Mains power enters a treadmill at the front, through an opening in its plastic hood. A plate behind that opening holds three electrical parts. It stands on the top face of a steel frame tube that is 25 mm deep.

- Opening: 120 mm wide, reaching 43 mm above the tube.
- Mains inlet, IEC C14 with filter: body 27.6 x 20.6 mm, flange 50 x 23 mm, two 3.5 mm tapping screws 40 mm apart.
- Rocker switch: body 19 x 12.7 mm, bezel 21 x 15 mm; its latches grip a 2 mm panel.
- Breaker: M10 neck, body 14 x 28 mm behind the panel, nut 16 mm across flats.
- The plate must be earthed through the frame and close the opening from behind.
- A plug may be pushed in with 100 N.
- 20,000 a year.

The switch's latches set the thickness, and the earth path asks for metal, so this is a flat 2 mm S235 blank welded to the tube along its lower edge. One die cuts the outline and all the holes in a stroke, and the plate is powder coated with the frame.

It measures 128 x 46 mm, which overlaps the opening by 4 mm at each side and 3 mm at the top. The three parts sit in one row, 23 mm above the tube. Measured from the plate's centre they are at -30, 16 and 44 mm, which leaves about 8 mm or more between flange, bezel and nut.

The coat takes about 0.07 mm from every edge, so the windows are 28 x 21 and 19.2 x 13 mm and the breaker's hole is 10.2 mm. The screw holes are 2.8 mm.

A 100 N push at 23 mm height bends the foot of the plate with 69 MPa, if only the 50 mm below the inlet's flange carry it. S235 yields at 235 MPa.

The part in CadQuery (millimetres):

```python
"""Inlet plate, seen from the front: x runs to the right, y up and z toward the viewer.

The origin is midway along the plate, 23 mm above the tube's top face, in the row of the three parts.
The back face, z = 0, stands 4 mm behind the tube's front face.
"""

import cadquery as cq

FRAME_TOP = 95
FRAME_FRONT = 1590
INLET_PLATE_AT, INLET_PLATE_T = (FRAME_FRONT - 4, -195, 118), 2
INLET_X, INLET_SCREWS, SWITCH_X, BREAKER_X = -30, (-20, 20), 16, 44
INLET_PLATE = (-64, 64, FRAME_TOP - INLET_PLATE_AT[2], 23)  # x0, x1, y0, y1
INLET_WINDOWS = [(INLET_X, 2 * 14, 2 * 10.5), (SWITCH_X, 2 * 9.6, 2 * 6.5)]  # x, width, height
INLET_HOLES = [(BREAKER_X, 0, 10.2)] + [(INLET_X + x, 0, 2.8) for x in INLET_SCREWS]

x0, x1, y0, y1 = INLET_PLATE
t = INLET_PLATE_T

part = (
    cq.Workplane("XY", origin=(x0, y0, 0))
    .box(x1 - x0, y1 - y0, t, centered=False)
    .edges("|Z and <Y")
    .fillet(1)
    .edges("|Z and >Y")
    .fillet(5)
)

for x, y, d in INLET_HOLES:
    part = part.faces(">Z").workplane(origin=(0, 0, t)).pushPoints([(x, y)]).hole(d)

for x, width, height in INLET_WINDOWS:
    window = cq.Workplane("XY").center(x, 0).rect(width, height).extrude(t).edges("|Z").fillet(1)
    part = part.cut(window)

result = part
```
